We need the body of a hand-operated needle valve for a vacuum oven: one shuts the pump line, one the nitrogen line. It hangs behind a 1.5 mm panel, through a 14.2 mm hole, held by an M14 x 1 nut 3 mm thick. A gland nut with the same thread goes on in front of that.

Datum is the panel's rear face, on the stem's axis. The steel stem has an M8 x 1 thread from 8 mm behind to 1 mm in front, moves out by 3 mm, and ends in a 5 mm needle with a 60° cone that shuts on a 4 mm hole 27 mm behind. Its packing is 10 mm across; with washer and follower the stack is 8 mm high, starts 4 mm in front and ends 1 mm proud of the body.

The chamber's R 1/4 fitting enters from behind, the supply's from below; their threads are up to 12 mm long. The floor is 45 mm under the axis, and the lower fitting takes 18 mm. 1,600 bodies a year.

Everything that must run true lies on the stem's axis, so packing bore, M8 thread and seat are cut in one chucking. Brass machines quickly and doesn't gall on a steel stem. Starting from 30 mm square bar gives flat faces for the ports and for a spanner.

The chamber's port lies under the seat. Shut, the valve then keeps packing and stem thread out of the vacuum.

The side port is 19 mm behind the panel, between the stem's thread and the seat. A fitting screwed 12 mm into the 15 mm half-width stops 3 mm from the axis, so it clears the needle's 2.5 mm radius. A body 48 mm long leaves the rear port its full thread behind the seat.

The bonnet is 11 mm high, enough for panel, panel nut and gland nut. A relief at its root lets the M14 thread run out, so the body seats flat on the panel.

CAD program (build123d, mm):

```python
"""Valve body. Angle pattern: the chamber's line enters under the seat, the supply at the side.
z = 0 is the panel's rear face. As fitted, z points to the front and y up, so DOWN here is the valve's rear, and FRONT its underside"""

import math
from build123d import *

UP, DOWN, FRONT, BACK, LEFT, RIGHT = (0, 0, 1), (0, 0, -1), (0, -1, 0), (0, 1, 0), (-1, 0, 0), (1, 0, 0)
POINT_ANGLE, MOUTH = 140, 0.3  # a drill's point, and the chamfer at the mouth of a thread
VALVE_SQUARE, VALVE_L, SIDE_PORT = 30, 48, -19  # an elbow screwed to the end of its thread clears the needle
BONNET_D = 14
BONNET_H = 11
BONNET_RELIEF = (12.6, 0.8, 1.8)
PACKING_D = 10
PACKING_FLOOR = 4
STEM_THREAD = 8
STEM_PITCH = 1
BODY_TAPPED = -10
SEAT_AT = -27
SEAT_D = 4
PIPE = 13.157
PIPE_CORE = 11.8
PIPE_TAPPED = 13.7
PIPE_DRILLED = 16


def at(x, y, z, way=UP, turn=0):
    """The place whose z points along way, turned about it; on upright faces its y points up."""
    across = {BACK: LEFT, RIGHT: BACK, LEFT: FRONT}.get(way, RIGHT)
    return Location(Plane((x, y, z), x_dir=across, z_dir=way)) * Rot(0, 0, turn)


def across(axis, offset):
    """The sketch plane square to an axis; its coordinates are the other two, in the order x, y, z."""
    return {"x": Plane.YZ.offset(offset), "y": Plane.XZ.offset(-offset), "z": Plane.XY.offset(offset)}[axis]


def outline(plane, points):
    """A polygon of (u, v) corners; a third number rounds that corner."""
    with BuildSketch(plane) as sketch:
        Polygon(*[p[:2] for p in points], align=None)
        for u, v, radius in (p for p in points if len(p) == 3):
            fillet(sketch.vertices().sort_by_distance((u, v, 0))[0], radius)
    return sketch.sketch


def rect(u0, v0, u1, v1, *radius):
    return [(u, v, *radius) for u, v in ((u0, v0), (u1, v0), (u1, v1), (u0, v1))]


def prism(axis, points, start, end, mode=Mode.ADD):
    extrude(outline(across(axis, start), points), end - start, dir={"x": RIGHT, "y": BACK, "z": UP}[axis], mode=mode)


def rounds(axis, d, centres, start, end, mode=Mode.ADD):
    with BuildSketch(across(axis, start)) as sketch:
        with Locations(*centres):
            Circle(d / 2)
    extrude(sketch.sketch, end - start, dir={"x": RIGHT, "y": BACK, "z": UP}[axis], mode=mode)


def holes(axis, d, centres, start, end):
    rounds(axis, d, centres, start, end, Mode.SUBTRACT)


def rod(d, start, end):
    rounds("z", d, [(0, 0)], start, end)


def bore(d, start, end):
    holes("z", d, [(0, 0)], start, end)


def turned(*points, mode=Mode.ADD):
    """Revolves (radius, z) corners about z."""
    revolve(outline(Plane.XZ, points), Axis.Z, mode=mode)


def drill_point(d):
    return d / 2 / math.tan(math.radians(POINT_ANGLE / 2))


def tapped_hole(place, d, core, tapped, drilled):
    """A blind thread with a chamfered mouth; the place's z looks out of the face."""
    with BuildPart() as hole:
        turned((0, 0), (d / 2 + MOUTH, 0), (d / 2, -MOUTH), (d / 2, -tapped), (core / 2, -tapped), (core / 2, -drilled), (0, -drilled - drill_point(core)))
    add(place * hole.part, mode=Mode.SUBTRACT)


def rims(part, *circles):
    """The round edges about z, each given by its diameter and height."""
    return [e for e in part.edges().filter_by(GeomType.CIRCLE) if any(abs(2 * e.radius - d) + (e.arc_center - (0, 0, z)).length < 1e-3 for d, z in circles)]


def pipe_port(place):
    tapped_hole(place, PIPE, PIPE_CORE, PIPE_TAPPED, PIPE_DRILLED)


SEAT_FLOOR = SEAT_AT + drill_point(STEM_THREAD - STEM_PITCH - SEAT_D)

half, core, (neck, low, high) = VALVE_SQUARE / 2, STEM_THREAD - STEM_PITCH, BONNET_RELIEF
with BuildPart() as part:
    prism("z", rect(-half, -half, half, half), -VALVE_L, 0)
    rod(BONNET_D, 0, BONNET_H)
    turned(*rect(neck / 2, low, half, high), mode=Mode.SUBTRACT)
    bore(PACKING_D, PACKING_FLOOR, BONNET_H)
    chamfer(rims(part, (BONNET_D, BONNET_H)), 0.7)
    chamfer(rims(part, (PACKING_D, BONNET_H)), MOUTH)
    bore(STEM_THREAD, BODY_TAPPED, PACKING_FLOOR)
    turned((0, 0), (core / 2, 0), (core / 2, SEAT_FLOOR), (0, SEAT_FLOOR - drill_point(core)), mode=Mode.SUBTRACT)
    bore(SEAT_D, -VALVE_L, SEAT_AT)
    pipe_port(at(0, 0, -VALVE_L, DOWN))
    pipe_port(at(0, -half, SIDE_PORT, FRONT))

result = part.part
```
